- Needed: 20 a year, for a desktop robot used indoors.
- Job: upper half of the fixed column, carrying the turning body. Datum: bench z = 0, column axis; 0° points right as seen from the front, 90° to the back.
- Below: a tube 100 mm outside and 94 mm inside ends at z = 130. It has holes for 2 × 8 mm countersunk screws at z = 125, at 0°, 90°, 180° and 270°, and a key way at 45°, 3.5 wide, 2.5 deep from the seam, out to radius 48.
- Above: a plate 90 mm across seats at z = 240. Its 83.5 mm spigot reaches to z = 231, with pilots for the same screws at z = 235 every 90°, and a key 3 × 1 × 2 at −45°. Below the spigot it narrows as a cone to radius 17 at z = 205.
- The front shows no screws at the top.
- Load: 100 N sideways at z = 308.5.

This piece has to lead from a 100 mm tube to a 90 mm plate, so its outside is a slightly hollow taper between z = 135 and 240, with a wall of about 3 mm. Sintered PA12 gives that curve inside and out without supports.

The lower end is a 93.5 mm spigot, 10 mm long, with a key at 45°. Its 2.5 mm wall is too thin for a screw's thread, so pads make it 5.5 mm thick at the four pilots, and the 8 mm screws end inside them.

The upper end is an 84 mm bore with a key way. With the front kept clear, three screws hold the plate, at the sides and back. A push toward the back then loads only the two side screws: 100 × 68.5 / (2 × 45) = 76 N each, or 13 MPa on the 3 mm wall. The bore stays wider than the plate's cone all the way down.

CAD program (OpenSCAD, mm):

```openscad
// Tapered pedestal.

$fn = 192;
eps = 0.01;

R = 45;  // outside radius at the top, and the wall
WALL = 3;
BORE = R - WALL;
FIT = 0.25;  // a side, spigot in bore
LEAD_IN = 0.5;
SPIGOT = BORE - FIT;
SPIGOT_WALL = 2.5;
SPIGOT_LENGTH = 10;
PAD = 5.5;  // the spigot's thickness and width at a screw
PAD_WIDTH = 8;
KEY = [1, 3, 2];  // height, width and length of the key that clocks a spigot
SEAM_HOLE = 5;  // radial screw to seam
FOUR = [0, 90, 180, 270];
SHELL_HEAD_D = 4;
SHELL_PILOT = 1.6;
SHELL_CLEAR = 2.2;
PEDESTAL_R = 50;
LOWER_TOP = 130;
TAPER_START = 135;
TAPER_TOP = 240;
TAPER_MID_R = 46.4;
PLATE_KEY = 45;
WAIST_SCREWS = [0, 90, 180];  // sides and back

spigot = PEDESTAL_R - WALL - FIT;
low = LOWER_TOP - SPIGOT_LENGTH;
middle = (TAPER_START + TAPER_TOP) / 2;
seat = TAPER_TOP - SPIGOT_LENGTH - 2;

// Centre of the circle through three points.
function centre(a, b, c) =
    let (p = b - a, q = c - a)
    a + [q[1] * (p * p) - p[1] * (q * q), p[0] * (q * q) - q[0] * (p * p)] / (2 * cross(p, q));

// Points on the arc from a through b to c, which is less than half a circle.
function arc(a, b, c, steps = 32) =
    let (m = centre(a, b, c), u = a - m, v = c - m, sweep = atan2(cross(u, v), u * v))
    concat(
        [a],
        [for (i = [1 : steps - 1])
            let (t = sweep * i / steps)
            m + [u[0] * cos(t) - u[1] * sin(t), u[0] * sin(t) + u[1] * cos(t)]],
        [c]
    );

// Places on a cylinder about z, each with its own z pointing outward.
module radial(radius, z, angles) {
    for (a = angles)
        rotate(a) translate([radius, 0, z]) rotate([0, 90, 0]) children();
}

// A hole that goes in against z, open at both ends.
module hole(diameter, depth) {
    translate([0, 0, -depth - eps]) cylinder(d = diameter, h = depth + 2 * eps);
}

// Clearance hole for a countersunk screw, whose head ends flush at z = 0.
module countersunk(depth, clear = SHELL_CLEAR, head = SHELL_HEAD_D) {
    sink = head / 2 + LEAD_IN;
    translate([0, 0, -depth]) cylinder(d = clear, h = depth + LEAD_IN);
    translate([0, 0, LEAD_IN - sink]) cylinder(r1 = 0, r2 = sink, h = sink);
}

// Thickens a spigot from z0 to z1 behind each radial screw.
module screw_pads(z0, z1, angles, radius = SPIGOT) {
    for (a = angles)
        rotate(a) translate([radius - PAD, -PAD_WIDTH / 2, z0])
            cube([PAD - 1, PAD_WIDTH, z1 - z0]);
}

// The key on a spigot, or with play the way for it. The seam is at z = 0, with the key toward x.
module key(radius = SPIGOT, play = 0) {
    translate([radius - KEY[0] - play, -KEY[1] / 2 - play, -eps])
        cube([2 * (KEY[0] + play), KEY[1] + 2 * play, KEY[2] + 2 * play + eps]);
}

module shell() {
    rotate_extrude()
        polygon(concat(
            arc([PEDESTAL_R, TAPER_START], [TAPER_MID_R, middle], [R, TAPER_TOP]),
            [[BORE + LEAD_IN, TAPER_TOP], [BORE, TAPER_TOP - LEAD_IN]],
            arc([BORE, seat], [TAPER_MID_R - WALL, middle], [PEDESTAL_R - WALL, TAPER_START + 2]),
            [
                [spigot - SPIGOT_WALL, LOWER_TOP + 2],
                [spigot - SPIGOT_WALL, low],
                [spigot - LEAD_IN, low],
                [spigot, low + LEAD_IN],
                [spigot, LOWER_TOP],
                [PEDESTAL_R, LOWER_TOP]
            ]
        ));
}

difference() {
    union() {
        shell();
        translate([0, 0, LOWER_TOP]) rotate(45) rotate([180, 0, 0]) key(spigot);
        screw_pads(low, LOWER_TOP, FOUR, spigot);
    }
    translate([0, 0, TAPER_TOP]) rotate([180, 0, 0]) rotate(PLATE_KEY) key(play = FIT);
    radial(spigot, LOWER_TOP - SEAM_HOLE, FOUR) hole(SHELL_PILOT, PAD);
    radial(R, TAPER_TOP - SEAM_HOLE, WAIST_SCREWS) countersunk(WALL + 1);
}
```
